- Third support of a two-wheeled robot, under its nose; it also guides the bumper and holds it down.
- Heights from the floor, on one vertical axis.
- Base plate: 5 to 11, hole 5.5. From below it has a seat 13 × 10.2, up to height 7.
- Bumper: a 6 mm sheet on the base, with a slot 5.9 wide and 12 long. It must slide 5 mm and swing 5.5° each way without being clamped. Both sheets vary by 0.3.
- Above the bumper: washer 12 × 0.8 and an M3 × 8 screw, driven from the top with no spanner below.
- Load: under 2 N, dragged in every direction over tables and smooth floors.
- 2,000 needed a year.

One piece does three jobs: runner, pivot and nut. Acetal slides well on floors and on the bumper's slot, and it takes an M3 thread for this light load.

It is turned from hexagon bar, 10 mm across flats. The hexagon is left standing, and in the 10.2 mm seat it keeps the piece from turning while the screw is driven. A round bar would need flats milled on.

Below the hexagon a dome 9.6 mm wide and 3 mm high rides over small joints in any direction.

The 5.6 mm stem is pressed into the 5.5 mm hole and has 0.3 mm of play in the slot. It is 10.6 mm long, so the washer sits at 17.6 mm, 0.6 mm above the bumper. If both sheets are 0.3 mm too thick, the gap just closes and the bumper still isn't clamped. The thread is 8 mm deep; the screw uses 7.2 mm.

CAD program (CadQuery, mm):

```python
"""Skid. Origin on the face that bears in the base."""

import math

import cadquery as cq

SHEET = 6
BASE_Z = 5
SKID_AF, DOME_D, DOME_H = 10, 9.6, 3
SKID_SEAT_DEPTH = 2
STEM_D = 5.6
LIFT_PLAY = 0.6
STEM_L = 2 * SHEET - SKID_SEAT_DEPTH + LIFT_PLAY
SKID_Z = BASE_Z + SKID_SEAT_DEPTH
SKID_THREAD, SKID_THREAD_L, SKID_CORE_D, SKID_CORE_L = 3, 8, 2.5, 9.5
LEAD_IN = 0.3

rim = DOME_H - SKID_Z
dome_r = ((DOME_D / 2) ** 2 + DOME_H**2) / (2 * DOME_H)
half_angle = math.asin(DOME_D / 2 / dome_r) / 2
dome_mid = (dome_r * math.sin(half_angle), dome_r * (1 - math.cos(half_angle)) - SKID_Z)

skid = (
    cq.Workplane("XZ")
    .moveTo(0, -SKID_Z)
    .threePointArc(dome_mid, (DOME_D / 2, rim))
    .lineTo(STEM_D / 2, rim)
    .lineTo(STEM_D / 2, STEM_L - LEAD_IN)
    .lineTo(STEM_D / 2 - LEAD_IN, STEM_L)
    .lineTo(0, STEM_L)
    .close()
    .revolve(360, (0, 0, 0), (0, 1, 0))
)
skid = skid.union(cq.Workplane("XY").polygon(6, SKID_AF / math.cos(math.pi / 6)).extrude(rim))
skid = skid.faces(">Z").workplane(origin=(0, 0, STEM_L)).hole(SKID_THREAD, SKID_THREAD_L)
skid = skid.faces(">Z").workplane(origin=(0, 0, STEM_L)).hole(SKID_CORE_D, SKID_CORE_L)

result = skid
```
